The last road wheel on each side of a 750 kg tracked robot hangs on a trailing arm. Design the arm's plate. Positions are (astern, up) from its pivot.
- Pivot tube, 34 outside, at (0, 0); wheel hub tube, 58 outside, at (92, −95).
- The damper's eye turns on a shoulder screw, M12 thread 12 long, at (80, 0). At full travel its spring pushes on the screw with 6.4 kN, from 77° above astern.
- A fixed 24 mm post, 42 from the pivot at 55° above astern, must end the travel: 20° up, 4° down.
- Sideways, the damper's eye ends 8 from the wheel's mid-plane and the wheel's disc starts at 25.
- Worst load: landing on the two rear wheels at 2 g, 7.4 kN upward at the wheel, at full travel.
- Mud, grit, water. 120 a year.

Three joints and a stop in one plane suit a plate, laser-cut from S355. It is 12 mm thick, which matches the damper screw's thread and leaves 5 mm to the wheel's disc. The two tubes are welded into holes with 0.4 mm of play.

At full travel 6.6 kN acts square to the arm. Beside the pivot, 106 mm away, the section is about 42 × 12, which gives 200 MPa. The wheel's mid-plane lies 14 mm from the plate's, and the twist and side bending from that bring it to about 270, under the 355 yield.

The stop is a curved slot, 26 wide, round the fixed post, so both ends of the travel need no extra piece. The damper takes part of the landing and some 11 kN remains for the slot's end, which has 9 mm of metal round it. The post pushes that end toward the damper's screw, so the load falls on the neck between the slot and the notch where the plate's two limbs part, 30.5 × 12. Post and damper together bend it with about 300 N m, which gives 160 MPa. The damper's mid-plane also lies 14 mm from the plate's, and that brings the neck to about 270, again under the yield.

Rims of 9 to 10 mm round the tubes give the welds something to hold.

The model, in build123d:

```python
"""Rear arm."""

from math import acos, atan2, cos, degrees, dist, radians, sin
from build123d import *

WELD_PLAY = 0.4  # of a cut hole round what is welded into it
HUB_D = 58
ARM_T = 12
BOSS_D = 34
REAR_WHEEL = (92, -95)
REAR_CRANK = (80, 0)
BUMP = 20
DROOP = 4
STOP_R, STOP_ANGLE, STOP_D, STOP_WEB = 42, 55, 24, 9


def polar(r, angle, about=(0, 0)):
    return about[0] + r * cos(radians(angle)), about[1] + r * sin(radians(angle))


MIDDLE = [(0, 0)]


def lever(a, ra, b, rb):
    """Two circles and the web between their tangents."""
    heading, spread = degrees(atan2(b[1] - a[1], b[0] - a[0])), degrees(acos((ra - rb) / dist(a, b)))
    with BuildSketch() as shape:
        with BuildLine():
            near = ThreePointArc(*[polar(ra, heading + turn, a) for turn in (spread, 180, -spread)])
            far = ThreePointArc(*[polar(rb, heading + turn, b) for turn in (-spread, 0, spread)])
            Line(near @ 1, far @ 0)
            Line(far @ 1, near @ 0)
        make_face()
    add(shape.sketch)


def pierce(d, spots=MIDDLE):
    with Locations(*spots):
        Circle(d / 2, mode=Mode.SUBTRACT)


wheel = REAR_WHEEL
crank = REAR_CRANK
low = -BUMP
high = DROOP

spare = degrees(0.8 / STOP_R)
with BuildPart() as part:
    with BuildSketch():
        with BuildLine(mode=Mode.PRIVATE):
            way = CenterArc((0, 0), STOP_R, STOP_ANGLE + low + spare, high - low - 2 * spare)
        lever((0, 0), 20, wheel, 24)
        lever((0, 0), 21, crank, 14)
        lever((0, 0), 22, polar(STOP_R - 8, STOP_ANGLE + (low + high) / 2), 18)
        SlotArc(way, STOP_D + 2 + 2 * STOP_WEB)
        Circle(26)
        with Locations(wheel):
            Circle(HUB_D / 2 + 10)
        SlotArc(way, STOP_D + 2, mode=Mode.SUBTRACT)
        pierce(BOSS_D + WELD_PLAY)
        pierce(HUB_D + WELD_PLAY, [wheel])
        pierce(12, [crank])
    extrude(amount=ARM_T)

result = part.part
```
